- The part carries an optical encoder's detector board on the rear bracket of a servo motor, centred on the shaft. Heights count rearward from the bracket's face.
- Centring boss on the bracket: 21.98 js7, 3.9 high.
- Angular location: a hole 2.1 across and 1.7 deep, 13.2 from the axis at 90 degrees.
- Three screw heads stand on the bracket at radius 13.3 (30, 150 and 270 degrees), 4.4 across and 2.1 high.
- Two M2 screws at 14.6 either side of the axis (0 and 180 degrees) clamp the whole encoder down.
- Detector board: 1 thick, underside at 5.7. It has 1.8 mm holes at radius 15, at 25 and 155 degrees. It is aligned by camera, then bonded. A housing above it, 8.7 high, uses the same two points.
- Room: radius 17, with cover posts reaching in to 15.8 at (±9.5, ±16).
- Around 100 °C.
- Yearly need: 50,000.

Detector and disc must share one axis, so the bore is what matters here. I mould the base in PBT-GF30 with stock in the bore and ream it to 22 H7. On the bracket's boss it then has 0.01 to 0.05 mm of play, which a moulded hole wouldn't hold reliably.

A moulded 2 mm dowel, 1.4 long, sets the angle.

The deck starts 2.4 above the bracket, 0.3 over the screw heads. The foot ring beneath it is broken by three 5.2 mm gaps round those heads. Above the deck, a rim 1.4 thick rises to 5.7 and supports the board near its edge.

Two 1.5 mm pins stand 2.5 above the rim. In the board's 1.8 mm holes they leave 0.3 mm of float for alignment, and adhesive then fills it. The pins go on through the board to locate the housing. The clamping screws pass through full-height posts, so they don't bend the deck.

CAD program (CadQuery, mm):

```python
"""Encoder base. Its reamed bore (22 H7) centres it on the bracket's boss, and its dowel clocks it."""

from math import cos, hypot, radians, sin, tan
import cadquery as cq

LEAD_IN = 0.3
REAR_BOSS_H = 3.9
RETAINER_R = 13.3
RETAINER_ANGLE = 30
M2_CLEAR = 2.3
BASE_BORE, BASE_FOOT, BASE_H, BASE_WALL_T, HEAD_ROOM = 22, 2.4, 5.7, 1.4, 5.2
DOWEL_Y = 13.2
DOWEL_D = 2
DOWEL_H = 1.4
DOWEL_FOOT_D = 3.6
POST_R = 14.6
POST_D = 4.4
PIN_R, PIN_ANGLES, PIN_D, PIN_H, PIN_BOSS_D = 15, (25, 155), 1.5, 2.5, 3.4
BOARD_CORE_R = 14.5
MOULD_DRAFT = 0.6


def polar(radius, angle):
    return radius * cos(radians(angle)), radius * sin(radians(angle))


def slope(angle):
    return tan(radians(angle))


def around(radius, first, count):
    return [polar(radius, first + k * 360 / count) for k in range(count)]


RETAINER_HOLES = around(RETAINER_R, RETAINER_ANGLE, 3)
POSTS = around(POST_R, 0, 2)
PINS = [polar(PIN_R, angle) for angle in PIN_ANGLES]


def with_bosses(radius, z, height):
    """A disc with bosses for the encoder's screws and pins."""
    return (
        cq.Workplane("XY", origin=(0, 0, z))
        .circle(radius).extrude(height)
        .pushPoints(POSTS).circle(POST_D / 2).extrude(height)
        .pushPoints(PINS).circle(PIN_BOSS_D / 2).extrude(height)
        .edges("|Z")
        .filter(lambda e: abs(hypot(e.Center().x, e.Center().y) - radius) < 0.01)
        .fillet(0.5)
    )


stock = 0

bore_r = BASE_BORE / 2

feet = (
    cq.Workplane("XY")
    .circle(bore_r + BASE_WALL_T + 0.3).extrude(BASE_FOOT)
    .pushPoints(POSTS).circle(POST_D / 2).extrude(BASE_FOOT)
    .pushPoints([(0, DOWEL_Y - 0.6)]).circle(DOWEL_FOOT_D / 2).extrude(BASE_FOOT)
    .pushPoints(RETAINER_HOLES).circle(HEAD_ROOM / 2).cutBlind(BASE_FOOT)
)

# The board's recess leaves the posts standing
recess = (
    cq.Workplane("XY", origin=(0, 0, REAR_BOSS_H))
    .circle(BOARD_CORE_R - BASE_WALL_T)
    .extrude(BASE_H - REAR_BOSS_H)
    .cut(cq.Workplane("XY").pushPoints(POSTS).circle(POST_D / 2).extrude(BASE_H))
)

bore = (
    cq.Workplane("XZ")
    .polyline([(0, 0), (bore_r + LEAD_IN, 0), (bore_r - stock, LEAD_IN + stock), (bore_r - stock, REAR_BOSS_H), (0, REAR_BOSS_H)])
    .close()
    .revolve(360, (0, 0, 0), (0, 1, 0))
)

pins = cq.Workplane("XY", origin=(0, 0, BASE_H)).pushPoints(PINS).circle(PIN_D / 2).extrude(PIN_H)
dowel = cq.Workplane("XY").center(0, DOWEL_Y).circle(DOWEL_D / 2).extrude(-DOWEL_H)

screw_hole = cq.Solid.makeCone(M2_CLEAR / 2, M2_CLEAR / 2 + BASE_H * slope(MOULD_DRAFT), BASE_H)
screw_holes = cq.Workplane("XY").pushPoints(POSTS).eachpoint(lambda loc: screw_hole.moved(loc))

result = (
    with_bosses(BOARD_CORE_R, BASE_FOOT, BASE_H - BASE_FOOT)
    .cut(recess)
    .union(feet)
    .cut(bore)
    .union(pins)
    .union(dowel)
    .faces("<Z or >Z").edges().chamfer(LEAD_IN)
    .cut(screw_holes)
)
```
